Needed 3,000 times a year, this is the middle body of a fanless servo motor: it holds the stator, joins the two end bells and gives off the heat, in 40 °C air and at up to 125 °C. From its front end, the steel stator lies from 36 to 188.6 mm, is 130.2 mm outside, and has a tongue 8 mm wide, at 300° from x toward y, that reaches a radius of 65.95 mm and sets its angle, and must be held against 61 N m; the bells enter both ends with spigots 132.93 mm across and 9.5 mm long, each with an O-ring, and their joint faces are 210 mm apart. Eight M5 screws come from the front at (±65, ±42) and (±42, ±65), four M4 from the rear at (±65, ±42), a 4 mm dowel sits in the rear face at (-42, 65), and the body must stay within 160 mm square.

One constant section can do most of this job, so the housing is a sawn length of 6063-T6 extrusion, which also conducts heat well.

The outline is 140 mm square with its corners cut back. The ribs left beside each corner take the screw threads, and the wall over the stator is 5 mm at the middle of each side.

The extruded bore is 128 mm. Boring it to 130 mm from the rear leaves a 1 mm shoulder at 36 mm, where the stator stops. The 0.2 mm interference grips to about 155 °C, well above the working temperature.

A groove for the stator's tongue is extruded with the bore, but it can't be left as extruded. Its floor lies at a radius of 66.1 mm, with 0.15 mm to spare over the tongue and about 0.3 mm under the spigot seats, while even a precision extrusion of this size strays by about 0.4 mm in radius. So the die makes the groove 7.5 mm wide with its floor at 65.5 mm, and it is broached to the drawn 8.3 mm and 66.1 mm after the stator's bore is cut. The 133 mm spigot seats are bored to 66.5 mm and remove it there, so both O-rings run on an unbroken surface.

The part in CadQuery (millimetres):

```python
"""Housing. An extrusion, bored for the stator, which stops on the shoulder that is left; z = 0 is its front end."""

from math import radians, tan
import cadquery as cq

SCREW_X, SCREW_Y = 65, 42                               # bell screws, in the housing's ribs
HOUSING_AT, HOUSING_L = 14, 210
HALF, RELIEF, RIB_CORNER, RELIEF_CORNER = 70, 47.5, 5, 6
GROOVE_FROM, GROOVE_TO, GROOVE_DEPTH = 16, 20, 1.5
STEP_AT, STEP_DEPTH = 35, 0.8
RAW_BORE, STATOR_BORE, SPIGOT_BORE, SPIGOT_SEAT = 128, 130, 133, 11
GUIDE_ANGLE = 300
GUIDE_W = 8.3
GUIDE_FLOOR = 66.1
DOWEL_D = 4
DOWEL_IN = 9
DOWEL_GRIP = 0.02
M5_DEPTH = 12
M4_DEPTH = 10.5
STACK_AT = 50
TAP_DRILL = {2.5: 2.05, 3: 2.5, 4: 3.3, 5: 4.2, 10: 8.5}
PITCH = {2.5: 0.45, 3: 0.5, 4: 0.7, 5: 0.8, 10: 1.5}


def four(x, y):
    return [(x, y), (-x, y), (-x, -y), (x, -y)]


def lean(depth, draft):
    return depth * tan(radians(draft))


def symmetric(quarter):
    """A whole outline from its corners in the first quadrant."""
    half = [*quarter, *((-p[0], *p[1:]) for p in reversed(quarter))]
    return [*half, *((p[0], -p[1], *p[2:]) for p in reversed(half))]


def outline(corners):
    """A closed wire through corners (x, y, radius)."""
    face = cq.Face.makeFromWires(cq.Wire.makePolygon([cq.Vector(x, y, 0) for x, y, _ in corners], close=True))
    for radius in sorted({c[2] for c in corners}):
        spots = [cq.Vector(x, y, 0) for x, y, r in corners if r == radius]
        face = face.fillet2D(radius, [v for v in face.Vertices() if any((v.Center() - s).Length < 1e-4 for s in spots)])
    return face.outerWire()


def revolved(*corners):
    """A half section (radius, z), revolved about z."""
    return cq.Workplane("XZ").polyline(corners).close().revolve(360, (0, 0, 0), (0, 1, 0))


def drill_depth(d, thread_l):
    return thread_l + 3 * PITCH[d]


def tapped(d, thread_l):
    """The room of a blind tapped hole, from z = 0 downward."""
    core, deep = TAP_DRILL[d] / 2, drill_depth(d, thread_l)
    return revolved((0, 0), (d / 2, 0), (d / 2, -thread_l), (core, -thread_l), (core, -deep), (0, -deep - lean(core, 20)))


def placed(tool, points, z=0):
    """Copies of a tool at points (x, y), at height z."""
    return (
        cq.Workplane("XY", origin=(0, 0, z))
        .pushPoints(points)
        .eachpoint(lambda loc: tool.val().moved(loc), useLocalCoordinates=True)
    )


FRONT_SCREWS = four(SCREW_X, SCREW_Y) + four(SCREW_Y, SCREW_X)
REAR_SCREWS = four(SCREW_X, SCREW_Y)
DOWEL = (-SCREW_Y, SCREW_X)
CROSS = [(HALF, RELIEF, RIB_CORNER), (RELIEF, RELIEF, RELIEF_CORNER), (RELIEF, HALF, RIB_CORNER)]
SIDE_GROOVES = [(HALF, GROOVE_FROM - 1, 0.6), (HALF - GROOVE_DEPTH, GROOVE_FROM + 0.5, 0.6), (HALF - GROOVE_DEPTH, GROOVE_TO - 0.5, 0.6),
                (HALF - STEP_DEPTH, GROOVE_TO + 0.3, 0.6), (HALF - STEP_DEPTH, STEP_AT - 0.8, 0.6), (HALF, STEP_AT, 0.6)]
HOUSING_OUTLINE = symmetric(SIDE_GROOVES + CROSS)


def guide():
    """The groove in the housing's bore."""
    root = RAW_BORE / 2 - 2
    return (
        cq.Workplane("XY")
        .box(GUIDE_FLOOR - root, GUIDE_W, HOUSING_L, centered=(False, True, False))
        .edges("|Z and >X")
        .fillet(0.4)
        .translate((root, 0, 0))
        .rotate((0, 0, 0), (0, 0, 1), GUIDE_ANGLE)
    )


def extrusion_bore():
    return cq.Workplane("XY").circle(RAW_BORE / 2).extrude(HOUSING_L).union(guide())


shoulder, seat_r = STACK_AT - HOUSING_AT, SPIGOT_BORE / 2
front_spigot = revolved((0, 0), (seat_r + 0.7, 0), (seat_r, 1.5), (seat_r, SPIGOT_SEAT), (0, SPIGOT_SEAT))
stator_room = revolved((0, shoulder), (STATOR_BORE / 2, shoulder), (STATOR_BORE / 2, HOUSING_L - SPIGOT_SEAT - 3),
                       (seat_r, HOUSING_L - SPIGOT_SEAT), (seat_r, HOUSING_L - 1.5), (seat_r + 0.7, HOUSING_L), (0, HOUSING_L))
dowel_hole = (
    cq.Workplane("XY", origin=(0, 0, HOUSING_L))
    .pushPoints([DOWEL])
    .circle((DOWEL_D - DOWEL_GRIP) / 2)
    .extrude(-(DOWEL_IN + 1))
)

housing = (
    cq.Workplane("XY")
    .add(outline(HOUSING_OUTLINE))
    .toPending()
    .extrude(HOUSING_L)
    .cut(extrusion_bore())
    .cut(front_spigot)
    .cut(stator_room)
    .cut(placed(tapped(5, M5_DEPTH).rotate((0, 0, 0), (1, 0, 0), 180), FRONT_SCREWS))
    .cut(placed(tapped(4, M4_DEPTH), REAR_SCREWS, HOUSING_L))
    .cut(dowel_hole)
)

result = housing
```
